Design the door's key for a locking guard switch. Distances are from the axle of the wheel that it turns; the head's face lies 15 in front at its foot, and leans back to 14.8 at the key's height.

The key enters a stepped slot: 14 wide from 2.6 to 5.7 above the axle, 11.5 wide up to 11, with a central rib 3 wide up to 5.1. The wheel is 21 across and 8 wide, with a pocket 4.2 wide. The key must engage it 7 above the axle and end 5.3 behind it.

Before the wheel can turn, two sprung plates must be pushed apart. Their inner faces stand 5.4 from the middle at 4 above the axle, and can go out to 6.85.

On the door, two rubber grommets 18 apart hold the key. Each has a groove 10 across and 3.2 wide, and a 13 mm flange. The door may be 1 mm off.

The locked key holds 1,500 N. Coolant and dust; 30,000 a year.

The wheel needs something round to pull on, with room for its 8 mm width. The key is therefore a stirrup: a crossbar 3.1 mm thick over a gap of 8.8. Simply supported, with the pull spread over the wheel's 8 mm, the bar bends to 750 x 2.4 / 2.98 = 600 MPa. That calls for hardened steel, and 420 stainless also stands the coolant. Metal injection moulding forms bar, rails and ramps together; its flat top carries it in the furnace.

Two rails below the plate are 13.6 mm across and fill the slot's wide part with 0.2 mm a side. They run 5 mm ahead of the bar, so both sprung plates are open before the wheel turns. The prongs taper to 10 mm across, to enter between the plates, and rise underneath to lift a low key.

The base is 36 x 17 mm and 3.2 thick, as the grommets' grooves ask, with holes of 10 mm.

The model, in OpenSCAD:

```openscad
// Key. A stirrup about its crossbar, which is the origin, 7 above the wheel's axle; y runs into the head.
// The two rails under it run ahead as prongs and push the sprung plates apart

$fn = 96;

DRAFT = 0.6;
HEAD_W = 30;
SLOT_W = 14;
SLOT_NARROW = 11.5;
SLOT_LOW = 2.6;
WHEEL_R = 10.5;
WHEEL_W = 8;
KEY_OFFSET = 7;
BAR_D = 3.2;
KEY_POCKET_W = 4.2;
POCKET_ANGLE = 46;
TURN = 80;
KEY_HOME = KEY_OFFSET * tan(TURN - POCKET_ANGLE) + (KEY_POCKET_W - BAR_D) / 2 / cos(TURN - POCKET_ANGLE);
KEY_BASE_W = 36;
KEY_BASE_L = 17;
KEY_HOLE_PITCH = 18;
KEY_SHOULDER = 0.1 - KEY_HOME - HEAD_W / 2;
// the prongs, from the crossbar
KEY_NOSE = 5;
KEY_FULL = 1.5;
KEY_TAPER = 1.8;
KEY_RAMP = 1.5;
KEY_HOLES = [for (x = [-1, 1]) [x * KEY_HOLE_PITCH / 2, KEY_SHOULDER - KEY_BASE_L / 2]];
GROMMET_WAIST = 10;

window = WHEEL_W / 2 + 0.4;
top = BAR_D / 2;
rail = SLOT_W / 2 - 0.2;
low = SLOT_LOW + 0.3 - KEY_OFFSET;
neck = SLOT_NARROW / 2 - 0.2;
shoulder_r = 0.8;
eps = 0.01;

// A round that narrows as it rises; a negative draft widens it.
module drafted(r, h, draft = DRAFT) {
    cylinder(h = h, r1 = r, r2 = r - h * tan(draft));
}

// A rounded block over x0..x1, y0..y1, with drafted sides.
module pane(x0, x1, y0, y1, h, r = 0.5, draft = DRAFT) {
    hull()
        for (x = [x0 + r, x1 - r], y = [y0 + r, y1 - r])
            translate([x, y, 0]) drafted(r, h, draft);
}

module both_sides() {
    children();
    mirror([1, 0, 0]) children();
}

// The fillet between the neck and the base.
module shoulder_fillet() {
    difference() {
        translate([neck - 0.5, KEY_SHOULDER - 0.5, 0])
            cube([shoulder_r + 0.5, shoulder_r + 0.5, BAR_D]);
        translate([neck + shoulder_r, KEY_SHOULDER + shoulder_r, -eps])
            drafted(shoulder_r, BAR_D + 2 * eps, -DRAFT);
    }
}

module plate() {
    difference() {
        union() {
            pane(-neck, neck, KEY_SHOULDER - 1, KEY_NOSE + 1, BAR_D);
            pane(-KEY_BASE_W / 2, KEY_BASE_W / 2, KEY_SHOULDER - KEY_BASE_L, KEY_SHOULDER, BAR_D, r = 2);
            both_sides() shoulder_fillet();
        }
        translate([0, 0, -eps]) {
            pane(-window, window, -KEY_HOME - WHEEL_R, WHEEL_R, BAR_D + 2 * eps, draft = -DRAFT);
            for (p = KEY_HOLES)
                translate(p) drafted((GROMMET_WAIST + 0.05) / 2, BAR_D + 2 * eps);
        }
    }
}

// The wedge that a prong of the key loses to lead it in; x runs along the key.
module prong_ramp(level, fall, depth) {
    run = KEY_NOSE - KEY_FULL;
    linear_extrude(depth)
        polygon([
            [KEY_FULL - run * eps, level + fall * eps],
            [KEY_FULL + 2 * run, level - 2 * fall],
            [KEY_FULL + 2 * run, level + fall * eps]
        ]);
}

module rail_ramps() {
    both_sides()
        translate([neck, 0, 0]) rotate([90, 0, 90]) prong_ramp(-top, KEY_RAMP, 2);
}

module key() {
    difference() {
        translate([0, 0, -top]) {
            plate();
            both_sides()
                mirror([0, 0, 1])
                    pane(window, rail, KEY_SHOULDER - 1, KEY_NOSE + 1, -top - low, draft = 0);
        }
        // the prongs end square at the nose
        translate([-KEY_BASE_W / 2, KEY_NOSE, low - 1])
            cube([KEY_BASE_W, 5, top - low + 2]);
        both_sides() {
            translate([0, 0, top + eps]) rotate([180, 0, 90])
                prong_ramp(rail, KEY_TAPER, top - low + 2 * eps);
            rotate([90, 0, 90]) prong_ramp(low, -KEY_RAMP, rail + eps);
        }
        rail_ramps();
    }
    // the crossbar
    translate([0, 0, 0.02]) rotate([0, 90, 0])
        cylinder(r = top - 0.04, h = 2 * window + 1, center = true);
}

key();
```
